Design the rear upright of a gas grill's side frame, 744 mm tall, which joins 25 mm square tubes of 1.5 mm wall running forward at its foot and top. Heights are from the foot. At 72 mm a cross rail butts against the inner face; an M6 screw from outside, in a 10 mm spacer sleeve through the post, clamps it, and the rail pulls up with 240 N. A sheet cover is screwed to the rear face at 145, 425 and 705 mm. On the right-hand post only, two gas pipe stays are screwed to the inner face at 130 and 525 mm. Cover and stays use 3.5 mm tapping screws. It stands in warm, greasy air; 3,000 are needed a year, half for each side.

The neighbours are 25 mm tube, so I use the same 25 × 25 × 1.5 mm section in stainless 304 and mitre both ends, with the rear wall as the long one. The welded corners are then closed and flush.

At 72 mm a 10.1 mm hole goes through both side walls for the sleeve. The sleeve takes the screw's clamping force, which would otherwise squeeze the thin walls together.

The cover's three 2.7 mm pilot holes are in the rear wall, and the two for the pipe stays are in one side wall. The 1.5 mm wall gives a tapping screw just over one pitch of thread. I drill the stay holes in every post: on the left side they face outward and do nothing, and the shop keeps one part instead of two.

The model, in FreeCAD:

```python
"""Rear post."""

import FreeCAD as App
import Part
from FreeCAD import Vector

TOP = 769
TUBE = 25
TUBE_WALL = 1.5
TUBE_R = 2.5
POST = TOP - TUBE
RAIL_Z = 97
POST_HOLE = 10.1
PILOT = 2.7
COVER_SCREW_ZS = (170, 450, 730)
STAY_ZS = (155, 550)


def rounded_bar(width, z, length, r):
    bar = Part.makeBox(width, width, length, Vector(-width / 2, -width / 2, z))
    uprights = [e for e in bar.Edges if abs(e.tangentAt(e.FirstParameter).z) > 0.9]
    return bar.makeFillet(r, uprights)


def square_tube(size, wall, length, r=TUBE_R):
    """Along z from 0; mitres leave the -y wall longest."""
    # Overlong at both ends, then trimmed to the mitres
    outer = rounded_bar(size, -size, length + 2 * size, r)
    bore = rounded_bar(size - 2 * wall, -size, length + 2 * size, r - wall)
    profile = Part.makePolygon(
        [
            Vector(-size, -size, -size / 2),
            Vector(-size, size, 1.5 * size),
            Vector(-size, size, length - 1.5 * size),
            Vector(-size, -size, length + size / 2),
            Vector(-size, -size, -size / 2),
        ]
    )
    mitres = Part.Face(profile).extrude(Vector(2 * size, 0, 0))
    return outer.cut(bore).common(mitres)


def make_front_post():
    rail_hole = Part.makeCylinder(
        POST_HOLE / 2, 2 * TUBE, Vector(-TUBE, 0, RAIL_Z - TUBE), Vector(1, 0, 0)
    )
    return square_tube(TUBE, TUBE_WALL, POST).cut(rail_hole)


cover_pilots = [
    Part.makeCylinder(
        PILOT / 2, 2 * TUBE_WALL, Vector(0, -TUBE / 2, z - TUBE), Vector(0, 1, 0)
    )
    for z in COVER_SCREW_ZS
]
stay_pilots = [
    Part.makeCylinder(
        PILOT / 2, 2 * TUBE_WALL, Vector(TUBE / 2, 0, z - TUBE), Vector(-1, 0, 0)
    )
    for z in STAY_ZS
]

result = make_front_post().cut(cover_pilots + stay_pilots)
Part.show(result)
```
